A front wheel of a laden shuttle turns on two 30205 taper roller bearings (25 mm bore, cones 15 mm wide), whose outer clamping faces lie 32 mm inboard and 30 mm outboard of the wheel's midplane, with a 32 mm spacer between the cones; the axle for them is to be welded to a 10 mm steel upright with a 24 mm hole and its outer face 42 mm inboard. A 10 mm steering arm, with a notch 4 mm deep, is welded across the lower half of the axle's inner end. A seal for a 35 mm shaft sits 33 to 40 mm inboard, and a 5 mm washer with a 16.5 mm hole and an M16 lock nut, 19.6 mm high overall, close the outer end. In a hard bend the road pushes up with 4.1 kN and inward with 2.0 kN, 254 mm below the axis, and 200 axles are made a year.

The corner at the 25 mm journal's inner shoulder decides: 2.0 kN x 254 mm - 4.1 kN x 32 mm = 377 Nm. That gives 246 MPa, and a sharp corner on top could start a crack. So the corner has a radius of 0.8 mm, which the bearing's 1 mm edge clears; even so, it a little more than doubles the stress there. I turn the axle from 42CrMo4, which yields well above structural steel, and preheat it for welding.

A 35 mm collar, 10 mm long, does three jobs: it stops the inner bearing, runs under the seal and bears on the upright. A 23.8 mm spigot centres in the hole and stands 4 mm through it, to the bottom of the arm's notch, for a second weld round its upper half.

The first weld, round the collar, has no room to stand out: the seal turns 2 mm from the upright, and a 3 mm fillet would reach 1 mm into it. So the collar's inboard edge has a 3 mm bevel at 45 degrees, which is filled with weld and dressed flush and smooth, for the seal's last millimetre lies over it. That ring alone carries 2.0 kN x 254 mm - 4.1 kN x 42 mm = 336 Nm at 151 MPa.

The journal is ground-fit size, 25 g6, and ends 2 mm short of the outer bearing's face, so the washer clamps the bearing and not the shoulder. An undercut 13 mm in diameter ends the M16 thread, which reaches 2.9 mm past the nut. Fatigue at the shoulder and the welds remains to be tested.

The part in FreeCAD (millimetres):

```python
"""Stub axle."""

import FreeCAD as App
import Part
from FreeCAD import Vector

FRONT_TRACK = 1040
KINGPIN_X = 440
KNUCKLE_T = 10
WEB_X = 38
HUB_FACE = 30
COLLAR_FACE = -32
BEARING = (25, 52, 16.25)
HUB_SEAL = (35, 52, 7)
SHOULDER_R = 0.8  # the bearing's edge has 1
WELD_BEVEL = 3  # filled with weld, and dressed flush with the collar
WEB_FACE = KINGPIN_X + WEB_X - FRONT_TRACK / 2

JOURNAL_R = BEARING[0] / 2 - 0.007  # 25 g6
STUB = [(7, 57.5), (8, 56.5), (8, HUB_FACE + 2), (6.5, HUB_FACE + 2), (6.5, HUB_FACE - 2), (JOURNAL_R - 1, HUB_FACE - 2), (JOURNAL_R, HUB_FACE - 3), (JOURNAL_R, COLLAR_FACE),
        (HUB_SEAL[0] / 2 - 1, COLLAR_FACE), (HUB_SEAL[0] / 2, COLLAR_FACE - 1.5), (HUB_SEAL[0] / 2, WEB_FACE + WELD_BEVEL), (HUB_SEAL[0] / 2 - WELD_BEVEL, WEB_FACE), (11.9, WEB_FACE), (11.9, WEB_FACE - KNUCKLE_T - 3), (10.9, WEB_FACE - KNUCKLE_T - 4)]
profile = [(0, STUB[0][1]), *STUB, (0, STUB[-1][1])]

points = [Vector(r, 0, z) for r, z in profile]
face = Part.Face(Part.makePolygon(points + points[:1]))
piece = face.revolve(Vector(0, 0, 0), Vector(0, 0, 1), 360)

shoulder = [e for e in piece.Edges
            if isinstance(e.Curve, Part.Circle)
            and abs(e.Curve.Radius - JOURNAL_R) < 1e-4
            and abs(e.Curve.Center.z - COLLAR_FACE) < 1e-4]
piece = piece.makeFillet(SHOULDER_R, shoulder)

result = piece
Part.show(result)
```
